- Task: lay a rope brake's handle back to rest when no rope pulls on the cam. A weak spring is enough, but it needs at least 0.05 Nm at rest.
- Datum: the cam's rear face and axis, seen from the front.
- Room: a ring-shaped recess in the cam round a 16.5 mm hub, 22.5 mm outside, 4.5 mm deep from the rear face.
- Cam anchor: a 1.5 mm hole through the recess floor, 9.8 mm from the axis.
- Frame anchor: a 1.5 mm hole in a 3 mm plate, whose front face is 3.1 mm behind the datum. It is also 9.8 mm from the axis, and at rest 23.5 degrees anticlockwise of the cam's hole. A window in the part between lets the leg through.
- Motion: braking turns the cam 40 degrees clockwise.
- Mud and water reach it; 20,000 a year.

A torsion coil fits the ring-shaped room and needs no other part to hold it. Fitted at rest, it has two turns of 1 mm stainless spring wire at a mean radius of 9.6 mm, and is 3.2 mm high in the 4.5 mm recess.

The rate is 190,000 x 1⁴ / (64 x 19.2 x 2) = 77 Nmm per radian. Wound by 45 degrees as it is fitted, it gives 0.06 Nm at rest. After the 40 degrees of braking it gives 0.115 Nm, a bending stress of about 1,170 MPa, which hard-drawn spring wire takes.

The program draws the spring in its free shape, with 45 degrees less wind than when fitted: 1.875 turns at a mean radius of 10.24 mm. Made to the fitted shape, with its legs already in line with both holes, it would go in unwound and give no torque at rest, 0.05 Nm short of the need. The free shape has the same length of wire, so the rate stands, and at 21.5 mm outside it still enters the recess. Its pitch of 1.173 mm closes to 1.1 mm as fitted and 1.04 mm at full braking, so the turns of 1 mm wire stay clear of each other.

The coil is left-handed, so braking winds it tighter, the direction that suits a torsion spring. Its inside then shrinks from 18.2 to about 17.2 mm and still clears the hub.

Each end turns through a 2 mm radius into a leg along the axis. The rear leg is the longer one, as it has to cross the handle and reach 2.7 mm into the plate.

The part in FreeCAD (millimetres):

```python
"""Handle spring, drawn in its free shape; it is wound by 45 degrees as it is fitted.

The origin is on the cam's axis, 0.7 mm in front of the cam's rear face; z points to the front.
"""

import math

import FreeCAD as App
import Part
from FreeCAD import Vector

WIRE = 1
COIL_R = 10.24  # 9.6 as fitted
COIL_TURNS = 1.875  # 2 as fitted
COIL_PITCH = 1.173  # 1.1 as fitted; the height stays
LEG_R = 2
REAR_LEG = 4.5
FRONT_LEG = 2

high = COIL_TURNS * COIL_PITCH
turn = 2 * math.pi * COIL_R


def tangent_arc(start, direction, end):
    """Arc from start to end that leaves start along the unit vector direction."""
    chord = end - start
    half = direction + chord * (1 / chord.Length)
    middle = start + half * (chord.Length / half.dot(half))
    return Part.Arc(start, middle, end).toShape()


# directions of the wire at the coil ends and along both legs
coil_dir = Vector(0, -turn, COIL_PITCH).normalize()
leg_dir = Vector(0, -COIL_PITCH, turn).normalize()

rear_end = Vector(COIL_R, LEG_R, -LEG_R)
front_end = Vector(COIL_R, -LEG_R, high + LEG_R)
rear_tip = rear_end - leg_dir * REAR_LEG
front_tip = front_end + leg_dir * FRONT_LEG

coil = Part.makeHelix(COIL_PITCH, high, COIL_R, 0, True)  # left-hand
leg = Part.LineSegment(rear_tip, rear_end).toShape()
rear = tangent_arc(rear_end, leg_dir, Vector(COIL_R, 0, 0))
front = tangent_arc(Vector(COIL_R, 0, high), coil_dir, front_end)
front_leg = Part.LineSegment(front_end, front_tip).toShape()
# the front end is laid out over the coil's start, then turned to where the coil ends
front, front_leg = (
    edge.rotated(Vector(0, 0, 0), Vector(0, 0, 1), -360 * COIL_TURNS)
    for edge in (front, front_leg)
)
path = Part.Wire([leg, rear, *coil.Edges, front, front_leg])

profile = Part.Wire([Part.Circle(rear_tip, leg_dir, WIRE / 2).toShape()])
result = path.makePipeShell([profile], True, False)
Part.show(result)
```
